- This shell holds one rotor drive of a folding quadcopter and hinges it to the tail. A cover closes it from below.
- Datum: rotor axis at the arm's mid-height.
- Hinge: level axis at datum height, crossing the arm's centre line 38 mm inboard and running inboard and rearward at 52° to it.
- Measured along the hinge from that crossing, the body has open-topped saddles at 8.2 to 9.5 and 16.6 to 17.9 mm (6.8 mm bore), and at 20.8 to 23.0 mm (5.3 mm bore).
- A flat spring stands on the forward side from 9.5 to 29.1 mm, 3.75 mm from the axis when free. Between the last two saddles it may be pushed back 1.9 mm, and it must hold the arm at both ends of its travel.
- Travel: half a turn, down and forward. A lug 5.75 mm above the datum stops the arm at both ends.
- Motor: 8 × 20 mm, lying 9.8 to 29.8 mm inboard, pushed up from below; it meshes with a crown gear on the rotor shaft.
- Upper shaft bearing: 5 × 2.5 mm, from 6.75 mm up.
- Lift 0.45 N. Four wires must cross the hinge. A rotor guard clips into the arm's outboard tip.

After half a turn the arm lies upside down under the same lug, so its top and underside must be equally far from the hinge. At the hinge the shell is 11.5 mm high with the axis at mid-height, and both faces stop at 5.75 mm.

It is one ABS moulding, with the journal in one piece with the arm: 6.6 mm thick in the first two saddles, then a 5.1 mm stub in the third. Between them a cam has two flats 4.3 mm from the axis, which preload the spring by 0.55 mm at both ends of travel. A rounded lobe between the flats reaches about 5.6 mm, which keeps within the spring's 1.9 mm.

The wires run along the hinge axis in a channel open underneath, so folding only twists them.

Motor cradles and bearing seat face down and come from one core, which fixes the gear mesh. Three cooling slots lie over the motor; a fourth, behind it, is shortened to clear a screw boss.

The part in build123d (millimetres):

```python
"""Rear right arm. The origin lies on the rotor axis, 31.75 mm below the brief's datum; +x points outboard and +z up."""

import functools
import math
from build123d import *

WALL = 0.9
DRAFT = 0.7
TIGHT = 0.03
PILOT = 1.1
BOSS = 3.4
REAR_SWEEP = 14
REAR_REACH = 38
SKEW = (90 + REAR_SWEEP) / 2  # rear hinge axis to its arm: half a turn lays the arm along the flank
ARM_BOTTOM, ARM_TOP, ARM_HALF, ARM_WALL = 26, 37.5, 6, 1
ARM_MID = (ARM_BOTTOM + ARM_TOP) / 2
POD, POD_TOP, SHOULDER, SHOULDER_HALF = 10.25, 38, 13.4, 7.35
SLOT_FIRST, SLOT_PITCH, SLOT = 16.3, 6.2, (2.7, 7.2)
GUARD_SLOT, GUARD_TONGUE = (4.2, 29.2, 34), (2, 31.2)  # half width, bottom, top; half width, bottom
KNUCKLE, KNUCKLE_END, KNUCKLE_GROOVE = 5.6, 8, (1, 2.2, 0.3)  # the groove's span along the hinge, and its depth
JOURNAL, STUB, JOURNAL_END, CAM_FLAT, CAM_SPAN = 3.3, 2.55, 23, 4.3, (18, 20.6)
CAM_LOBE = [(CAM_FLAT - 0.07, 3.7, 0.8), (0, 6.8, 5.2)]  # half outline under the hinge's axis
COVER = 1
SHOULDER_SCREW, ROOT_SCREWS, ROOT_SEAT = (-10.9, 5.6), {"front": (-40, 0), "rear": (-33.4, 2.1)}, 27.3
EARS, EAR_HALF = (-12.9, -6), 6.35  # pocket in the shoulder for the cover's ears
CAP_STEPS = [(8.25, 39.2), (7.65, 40.3), (7, 42)]  # radius, top
MOTOR = (8, 20)
MOTOR_FACE = -9.8
CRADLES = (-13.6, -25.6)
BEARING = (2, 5, 2.5)
BEARING_HIGH = 38.5


def lean(height, angle=DRAFT):
    return abs(height) * math.tan(math.radians(angle))


def turn(point, angle, origin=(0, 0)):
    """A plan point turned about zero and moved to origin; a corner radius stays."""
    c, s = math.cos(math.radians(angle)), math.sin(math.radians(angle))
    return (origin[0] + point[0] * c - point[1] * s, origin[1] + point[0] * s + point[1] * c, *point[2:])


def whole(half):
    """A symmetric outline from its half at positive x."""
    return [*half, *[(-p[0], *p[1:]) for p in reversed(half) if p[0]]]


def box(x0, x1, y0, y1, radius=None):
    return [(x, y, radius) if radius else (x, y) for x, y in ((x0, y0), (x1, y0), (x1, y1), (x0, y1))]


def shrunk(points, inset):
    """The corners of an outline moved in by inset, each with its two headings and its turn."""
    spots, count = [Vector(p[0], p[1]) for p in points], len(points)
    hand = math.copysign(1, sum(spots[k - 1].cross(spots[k]).Z for k in range(count)))
    for k, spot in enumerate(spots):
        a, b = (spot - spots[k - 1]).normalized(), (spots[(k + 1) % count] - spot).normalized()
        inward = Vector(-a.Y - b.Y, a.X + b.X) * (hand / (1 + a.dot(b)))
        yield spot + inward * inset, a, b, hand * math.atan2(a.cross(b).Z, a.dot(b))


def outline(points, inset=0.0):
    """A closed wire through corners (x, y) or (x, y, radius), moved in by inset."""
    arcs, ends = [], []
    for point, (spot, a, b, bend) in zip(points, shrunk(points, inset)):
        if len(point) < 3 or abs(bend) < 1e-4:
            ends.append((spot, spot))
            arcs.append([])
            continue
        reach = max(point[2] - inset * math.copysign(1, bend), 0.15) * math.tan(abs(bend) / 2)
        ends.append((spot - a * reach, spot + b * reach))
        arcs.append([Edge.make_tangent_arc(ends[-1][0], a, ends[-1][1])])
    return Wire([e for k in range(len(points)) for e in (*arcs[k], Edge.make_line(ends[k][1], ends[(k + 1) % len(points)][0]))])


def stack(points, *levels, on=Plane.XY):
    """A solid through one outline at levels (height, inset): drafts and chamfers."""
    return Solid.make_loft([on.offset(z) * outline(points, inset) for z, inset in levels], ruled=True)


def rib(points, root, tip, draft=DRAFT, on=Plane.XY):
    return stack(points, (root, 0), (tip, lean(tip - root, draft)), on=on)


def slab(points, start, end, on=Plane.XY):
    return Solid.extrude(on.offset(start) * Face(outline(points)), on.z_dir * (end - start))


def from_side(points, x0=-60, x1=60):
    return slab(points, x0, x1, Plane.YZ)


def post(at, d, root, tip, draft=DRAFT, on=Plane.XY):
    """A round boss or hole, d across at its root."""
    base = Plane(on.from_local_coords((at[0], at[1], root)), x_dir=on.x_dir, z_dir=on.z_dir * math.copysign(1, tip - root))
    if not draft:
        return Solid.make_cylinder(d / 2, abs(tip - root), base)
    return Solid.make_cone(d / 2, d / 2 - lean(tip - root, draft), abs(tip - root), base)


def turned(profile, on=Plane.XY):
    """A profile (radius, height[, corner radius]) revolved about the plane's normal."""
    return on * Solid.revolve(Plane.XZ * Face(outline(profile)), 360, Axis.Z)


def pilot(at, mouth, bottom, d=PILOT, on=Plane.XY):
    """A screw's pilot hole with its lead-in."""
    way, taper = math.copysign(1, bottom - mouth), lean(bottom - mouth, 0.8) / 2
    profile = [(0, mouth), (d / 2 + 0.2, mouth), (d / 2 + taper, mouth + 0.3 * way), (d / 2 - taper, bottom), (0, bottom)]
    return turned(profile, Plane(on.from_local_coords((at[0], at[1], 0)), x_dir=on.x_dir, z_dir=on.z_dir))


def at_knuckle(points):
    """Points (inboard along the hinge's axis, across it to the rear) in the plan of the left arm, which is mirrored at the end."""
    return [turn((-p[0], *p[1:]), -SKEW, (-REAR_REACH, 0)) for p in points]


KNUCKLE_PLANE = Plane((-REAR_REACH, 0, ARM_MID), x_dir=(*turn((0, 1), -SKEW), 0), z_dir=(*turn((-1, 0), -SKEW), 0))


def arm_skin(plan, top=ARM_TOP):
    """A plan drawn both ways from the arm's middle, with its upper edge broken."""
    return stack(plan, (ARM_BOTTOM, lean(ARM_MID - ARM_BOTTOM)), (ARM_MID, 0), (top - 0.45, lean(top - 0.45 - ARM_MID)), (top, 0.5))


def arm_room(plan):
    return stack(plan, (ARM_BOTTOM - 1, ARM_WALL), (ARM_TOP - ARM_WALL, ARM_WALL + lean(ARM_TOP - ARM_BOTTOM, 0.55)))


SHOULDER_PLAN = [(-SHOULDER - 0.9, -ARM_HALF, 1), (-SHOULDER + 0.3, -SHOULDER_HALF, 1.2), (-5, -SHOULDER_HALF), (-5, SHOULDER_HALF), (-SHOULDER + 0.3, SHOULDER_HALF, 1.2), (-SHOULDER - 0.9, ARM_HALF, 1)]


def rear_plan(back):
    """A rear arm's root: cut along the hinge's axis, or so far behind it."""
    return [(-REAR_REACH - y / math.tan(math.radians(SKEW)) - back / math.sin(math.radians(SKEW)), y) for y in (ARM_HALF, -ARM_HALF)]


def slot_outlines(kind):
    """Four cooling slots; a rear arm's last runs under its stop lug, and ends there at the screw's boss."""
    ends = [SLOT[1] / 2] * 3 + [SLOT[1] / 2 if kind == "front" else 0]
    return [box(-x - SLOT[0] / 2, -x + SLOT[0] / 2, -SLOT[1] / 2, end, 0.6) for k, end in enumerate(ends) for x in [SLOT_FIRST + k * SLOT_PITCH]]


def guard_slot():
    """The U in the pod's tip, where a rotor guard clips in."""
    (half, low, high), (inner, tip) = GUARD_SLOT, GUARD_TONGUE
    return [(-half, low, 0.8), (half, low, 0.8), (half, high, 0.5), (inner, high, 0.5), (inner, tip, 0.6), (-inner, tip, 0.6), (-inner, high, 0.5), (-half, high, 0.5)]


def motor_bed(grow=0.0):
    return post((0, ARM_MID), MOTOR[0] + grow, MOTOR_FACE + 0.1, MOTOR_FACE - MOTOR[1] - 0.1, 0, Plane.YZ)


def pod_cap():
    """The pod's stepped, polished top; its boss holds the upper bearing."""
    (wide, low), (middle, step), (narrow, top) = CAP_STEPS
    roof, seat = ARM_TOP - ARM_WALL, (BEARING[1] - TIGHT) / 2
    return turned([(1.8, top), (narrow, top, 0.7), (narrow + 0.03, step), (middle, step, 0.45), (middle + 0.02, low), (wide - 0.05, low, 0.45), (wide, roof),
                   (wide - 1, roof), (wide - 1.05, low - 0.6), (narrow - 1, step - 0.6), (narrow - 1.03, top - 1), (seat + 1.1, top - 1), (seat + 1.05, BEARING_HIGH),
                   (seat + 0.2, BEARING_HIGH), (seat, BEARING_HIGH + 0.3), (seat, BEARING_HIGH + BEARING[2]), (1.8, BEARING_HIGH + BEARING[2])])


def arm_shell(skin, rooms, kind):
    """What both arms share: pod, shoulder, cooling slots, motor cradles and screw bosses. One core forms cradles and bearing seat, and so sets the mesh."""
    drop, cap = lean(ARM_MID - ARM_BOTTOM), CAP_STEPS[0][0] - WALL / 2
    shoulder = [(SHOULDER_SCREW[0], side * SHOULDER_SCREW[1]) for side in (1, -1)]
    with BuildPart() as arm:
        add(skin)
        add(turned([(0, ARM_BOTTOM), (POD - drop, ARM_BOTTOM), (POD, ARM_MID), (POD - drop, POD_TOP, 0.4), (0, POD_TOP)]))
        add(rooms, mode=Mode.SUBTRACT)
        add(turned([(0, 25), (POD - ARM_WALL, 25), (POD - ARM_WALL - lean(ARM_TOP - ARM_BOTTOM, 0.55), ARM_TOP - ARM_WALL), (cap, ARM_TOP - ARM_WALL), (cap, ARM_TOP - 0.1), (POD - 1.3, ARM_TOP - 0.1), (POD - 1.1, POD_TOP), (0, POD_TOP)]), mode=Mode.SUBTRACT)
        add(pod_cap())
        cradles = [rib(box(x - 0.6, x + 0.6, -5.4, 5.4), ARM_TOP - 0.5, ARM_MID + 1.2) for x in CRADLES]
        add([cradle.cut(motor_bed()) for cradle in cradles])
        add(post(ROOT_SCREWS[kind], BOSS, ARM_TOP - 0.5, ROOT_SEAT + COVER))
        add([post(at, BOSS - 0.2, ARM_TOP - 0.6, ARM_BOTTOM + COVER) for at in shoulder])
        add(slab(box(*EARS, -EAR_HALF, EAR_HALF), 25, ARM_BOTTOM + COVER), mode=Mode.SUBTRACT)
        add([pilot(at, ARM_BOTTOM + COVER, ARM_BOTTOM + 4.7) for at in shoulder], mode=Mode.SUBTRACT)
        add(pilot(ROOT_SCREWS[kind], ROOT_SEAT + COVER, ROOT_SEAT + 5.7), mode=Mode.SUBTRACT)
        add([slab(slot, ARM_MID + 3, 39) for slot in slot_outlines(kind)], mode=Mode.SUBTRACT)
        add(from_side(guard_slot(), 7, 13), mode=Mode.SUBTRACT)
    return arm.part


def beam_room(root):
    return arm_room([*root, (-4, -ARM_HALF), (-4, ARM_HALF)])


def wire_channel(half, start, end, top):
    """A way for the wires along the rear hinge's axis, open underneath."""
    return rib(at_knuckle(box(start, end, -half, half)), ARM_BOTTOM - 1, top, 0.55)


@functools.cache
def make_rear_left_arm():
    ahead = arm_skin([*rear_plan(0), *SHOULDER_PLAN])
    start, end, deep = KNUCKLE_GROOVE
    groove = [(KNUCKLE, start), (KNUCKLE - deep, start + deep), (KNUCKLE - deep, end - deep), (KNUCKLE, end)]
    barrel = turned([(0, -14), (KNUCKLE, -14), *groove, (KNUCKLE, KNUCKLE_END, 0.4), (JOURNAL, KNUCKLE_END), (JOURNAL, CAM_SPAN[0] + 0.5), (STUB, CAM_SPAN[0] + 0.5),
                     (STUB, JOURNAL_END - 0.3), (STUB - 0.3, JOURNAL_END), (0, JOURNAL_END)], KNUCKLE_PLANE)
    # The cam: two flats, a round back, and a lobe on the side that passes the leaf
    section = whole([(CAM_FLAT - 0.1, -CAM_FLAT + 0.2, CAM_FLAT - 0.9), (CAM_FLAT, 0), *CAM_LOBE])
    cam = slab(section, *CAM_SPAN, KNUCKLE_PLANE) & stack(at_knuckle(box(*CAM_SPAN, -6, 6)), (25, lean(ARM_MID - 25, 0.55)), (ARM_MID, 0), (38, lean(38 - ARM_MID, 0.55)))
    face = stack(box(-70, 0, -ARM_HALF, 40), (ARM_BOTTOM, lean(ARM_MID - ARM_BOTTOM)), (ARM_MID, 0), (ARM_TOP, lean(ARM_TOP - ARM_MID)))
    vault = post((0, 0), 2 * (KNUCKLE - deep - ARM_WALL), -10, KNUCKLE_END, 0, KNUCKLE_PLANE).fuse(slab(box(-70, 0, -20, 40), 20, ARM_MID + 2.6))
    channel = wire_channel(3.3, -9, KNUCKLE_END - 2.4, ARM_TOP) & vault & rib(box(-70, 0, -ARM_HALF + ARM_WALL + 0.02, 40), ARM_BOTTOM - 1, ARM_TOP, 0.55)
    rooms = [beam_room(rear_plan(0)), channel, wire_channel(1.25, 0, JOURNAL_END + 1, ARM_MID + 1.2)]
    with BuildPart() as arm:
        add(arm_shell(ahead.fuse(barrel & face, cam), rooms, "rear"))
    return arm.part


result = mirror(make_rear_left_arm(), Plane.XZ)
```
